Over the tray of a disc launcher, a soft flap hangs from a level arm and knocks down discs that jump. The arm's end butts against the side of an upright post, with their top edges level, and this part makes that corner rigid. Both are 12.7 mm square aluminium tubes with 1 mm walls and lie flush front and rear. From the crossing of their middle lines, the arm starts at 6.35 mm and carries the flap at 186 mm, where it hangs down to 105 mm under the arm's middle. A jumping disc pushes the flap forward with up to 10 N, at worst at its lower edge. Two are needed a year.

The push comes from behind, so the joint wants to open at its rear face and close at its front. I put a flat L there, on the rear. The tubes' front edges press together and the plate works in tension: 10 x 180 / 12.7 = 142 N. On the front face the same thin plate would have to bend instead.

It is laser-cut from 3.04 mm 5052. Both legs are as wide as the tubes, so nothing stands proud. Two 3.2 mm blind rivets, for a grip of 4 mm, hold each leg, at 14 and 32 mm along the arm and at 3 and 24 mm down the post. With two in each leg, neither tube can swivel. The 142 N is shared by the arm's two rivets, 71 N each, or 22 MPa on the tube's 1 mm wall. The post's two share it unevenly, as both lie under the line of the pull: the upper one takes 142 x 24 / 21 = 162 N, or 51 MPa on the wall, which the tube bears easily.

A hit at the flap's lower edge also twists the arm's leg with 10 x 105 = 1050 N mm, which sets the thickness. In a 1.52 mm plate that is about 116 MPa of shear. 5052-H32 yields in shear at about 110 MPa, so a plate that thin could stay twisted after the worst hit. At 3.04 mm the shear is about 32 MPa. The twist is still to be tested.

The model, in CadQuery:

```python
"""Knee plate. It lies behind the post and the arm."""

import cadquery as cq

TUBE = 12.7
HALF = TUBE / 2
PLATE_T = 3.04  # half of it would yield when a disc hits the flap's lower edge
RIVET_HOLE = 3.3
KNEE_HOLES = ((14, 0), (32, 0), (0, 3), (0, 24))

long, short = KNEE_HOLES[1][0] + HALF, KNEE_HOLES[3][1] + HALF
plate = (
    cq.Workplane("XY")
    .polyline([(-HALF, -HALF), (long, -HALF), (long, HALF), (HALF, HALF), (HALF, short), (-HALF, short)])
    .close()
    .extrude(PLATE_T)
    .edges("|Z")
    .fillet(3)
)
holes = cq.Workplane("XY").pushPoints(KNEE_HOLES).circle(RIVET_HOLE / 2).extrude(PLATE_T)

result = plate.cut(holes)
```
